- Backs the soft switching edge round the front of a driverless truck.
- Datum: truck centreline, floor, and the body's front face.
- The body is 780 mm wide. Its flanks are flat from 115 mm behind the front face rearward.
- Above lies a level 4 mm plate, underside at 88 mm. It reaches 88 mm ahead of the front face and is 786 mm wide, with 103 mm corner radii.
- The rubber edge is 48 mm high, from 42 to 90 mm above the floor, and needs a smooth, continuous backing under the plate's outline.
- Its 4 mm lead passes inward through the front, 196 mm left of centre and 72 mm up.
- Worst load: the drive pushes with 2.6 kN against a flat obstacle at least 300 mm wide.
- 150 a year.

The rubber edge must be backed without steps, so one strip runs round the whole front. It is S235, 3 mm thick and 43 mm high, laser-cut flat and bent at two corners to an inside radius of 100 mm. Its outer face then follows the plate above.

The plate takes the push in its own plane; the strip only has to hold its lower part. With 2.6 kN at mid-height, 21.5 mm below the plate, the moment is 56 N m. Over 300 mm of 3 mm steel that is about 124 MPa, below yield.

The ends lap 82 mm onto the body's flat flanks, where they are welded, and the top edge is welded under the plate. The bottom edge is 45 mm above the floor, inside the rubber's height. A 10 mm hole lets the lead through with room to spare.

CAD program (CadQuery, mm):

```python
"""Bumper band. The origin is on the truck's centreline at floor level, 592 mm behind the body's front face; x points forward, y left and z up."""

import cadquery as cq

HALF = 390
BUMPER_X0 = 395
BUMPER_X1 = 680
BUMPER_R = 100
BUMPER_Z0 = 45
BUMPER_Z1 = 88
EDGE_LEAD = (196, 72)


def bumper_block(out):
    length, width = BUMPER_X1 - 3 + out - BUMPER_X0, 2 * (HALF + out)
    return (
        cq.Workplane("XY", origin=(BUMPER_X0, 0, BUMPER_Z0))
        .box(length, width, BUMPER_Z1 - BUMPER_Z0, centered=(False, True, False))
        .edges("|Z and >X")
        .fillet(BUMPER_R + out)
    )


lead_hole = (
    cq.Workplane("YZ", origin=(BUMPER_X1 - 5, 0, 0))  # sketches in (y, z)
    .pushPoints([EDGE_LEAD])
    .circle(10 / 2)
    .extrude(5)
)

result = bumper_block(3).cut(bumper_block(0)).cut(lead_hole)
```
